- This is the right half of a drone's elevator. The control horn is on the left half, so all of this half's torque crosses the joint between them.
- Datum: the hinge axis; x outboard from the joint, y aft.
- Left half: butts at x 0. Its hollow spigot enters 10 mm and reaches y 30. Section at the joint: nose radius 5.4, chord 50 behind the hinge, trailing edge 2.2 thick.
- Hinge brackets: 5 mm wide, with 6 mm eyes, at x 35 and x 205. The one at x 35 sets the sideways position.
- Hinge rod: 2 mm, threaded in blind from the left.
- Stabiliser: rear edge at y -6. A tail fitting stands at x 286.
- Travel: ±25°.
- Air load: 3.3 N, about 25 mm behind the hinge.
- 120 a year.

The load is 3.3 N x 25 mm, or 0.08 N m, so lightness matters more than strength. I sinter the half in PA12 as a hollow body with 0.85 mm walls. A closed section like this takes the torque at about 0.2 MPa.

It is 268 mm long, which leaves 18 mm to the tail fitting. The outer end tapers by 22 mm toward the trailing edge. The nose keeps its 5.4 mm radius about the hinge, so the 0.6 mm gap to the stabiliser stays the same at every angle.

Slots clear the two brackets: 5.6 mm wide at x 35, which locates the surface, and 7.4 mm at x 205, which only guides. The rod's bore is 2.2 mm. Each inner wall has a 7 mm funnel on the side from which the rod comes, so it finds its way unseen. The joint end is open for the spigot, and a 5 mm hole at the outer end helps the powder out.

The model, in FreeCAD:

```python
"""Elevator right. Here x runs to the left, against the brief's: this half lies from x 0 to -268, with its brackets at -35 and -205."""

import math

import FreeCAD as App
import Part
from FreeCAD import Vector

SIDES = (1, -1)  # upper, lower
SEAM = 0.1  # bond line between the two halves
FIT = 0.2  # play of a rod in its bore
SURFACE_EDGE = 1.1
SURFACE_WALL = 0.85
BRACKET_W = 5
BRACKET_EYE = 6
HINGE_ROD_D = 2
BRACKET_PLAYS = (0.3, 1.2)  # beside the bracket that locates a surface, and beside the others
FUNNEL = (7, 3)
ELEVATOR_HALF = 268
ELEVATOR_TAPER = 22
ELEVATOR_R = 5.4
ELEVATOR_CHORD = 50
ELEVATOR_BRACKETS = (-205, -35)


def block(xs, ys, zs):
    """A box between two values on each axis."""
    low = Vector(*(min(v) for v in (xs, ys, zs)))
    return Part.makeBox(*(max(v) - min(v) for v in (xs, ys, zs)), low)


def rod(d, start, end):
    way = end - start
    return Part.makeCylinder(d / 2, way.Length, start, way)


def funnel(x, bore):
    """It opens toward +x, about the x axis, and has its mouth at x."""
    return Part.makeCone(bore / 2, FUNNEL[0] / 2, FUNNEL[1], Vector(x - FUNNEL[1], 0, 0), Vector(1, 0, 0))


def surface_outline(x, radius, chord, edge):
    """A round nose about the hinge, and straight flanks to the trailing edge."""
    lean = math.asin((radius - edge) / chord)
    top, bottom = (Vector(x, radius * math.sin(lean), s * radius * math.cos(lean)) for s in SIDES)
    nose = Part.Arc(top, Vector(x, -radius, 0), bottom).toShape()
    flanks = Part.makePolygon([bottom, Vector(x, chord, -edge), Vector(x, chord, edge), top])
    return Part.Face(Part.Wire([nose] + flanks.Edges))


def surface_core(start, end):
    """The room inside a control surface, between two places along its hinge."""
    outline = surface_outline(start, ELEVATOR_R - SURFACE_WALL, ELEVATOR_CHORD - 4, 0.5)
    return outline.extrude(Vector(end - start, 0, 0))


def corner_cut(x, way, taper, chord, inset):
    x -= way * inset
    corners = [(x + way * 10, 6), (x, 6), (x - way * taper, chord + 1), (x + way * 10, chord + 1)]
    points = [Vector(u, v, -20) for u, v in corners]
    return Part.Face(Part.makePolygon(points + points[:1])).extrude(Vector(0, 0, 40))


start, end = -ELEVATOR_HALF, -SEAM / 2
bore, lead_in = HINGE_ROD_D + FIT, FUNNEL[1]
walls = [(start, start + 2 + lead_in), *((x - BRACKET_W, x + BRACKET_W + lead_in) for x in ELEVATOR_BRACKETS)]

room = surface_core(start + 2, 0)
room = room.cut([block(xs, (-20, 6.5), (-20, 20)) for xs in walls])
room = room.cut(corner_cut(start, -1, ELEVATOR_TAPER, ELEVATOR_CHORD, 2))

piece = surface_outline(start, ELEVATOR_R, ELEVATOR_CHORD, SURFACE_EDGE).extrude(Vector(end - start, 0, 0))
piece = piece.cut(corner_cut(start, -1, ELEVATOR_TAPER, ELEVATOR_CHORD, 0))
piece = piece.cut(room)
for x, play in zip(ELEVATOR_BRACKETS[::-1], BRACKET_PLAYS):
    half = BRACKET_W / 2 + play
    piece = piece.cut(block((x - half, x + half), (-20, BRACKET_EYE / 2 + 1), (-20, 20)))
piece = piece.cut(rod(bore, Vector(start - 1, 0, 0), Vector(0, 0, 0)))
for _, x in walls:
    piece = piece.cut(funnel(x, bore))
piece = piece.cut(rod(5, Vector(start, 12, 0), Vector(start + 12, 12, 0)))  # powder runs out here

result = piece
Part.show(result)
```
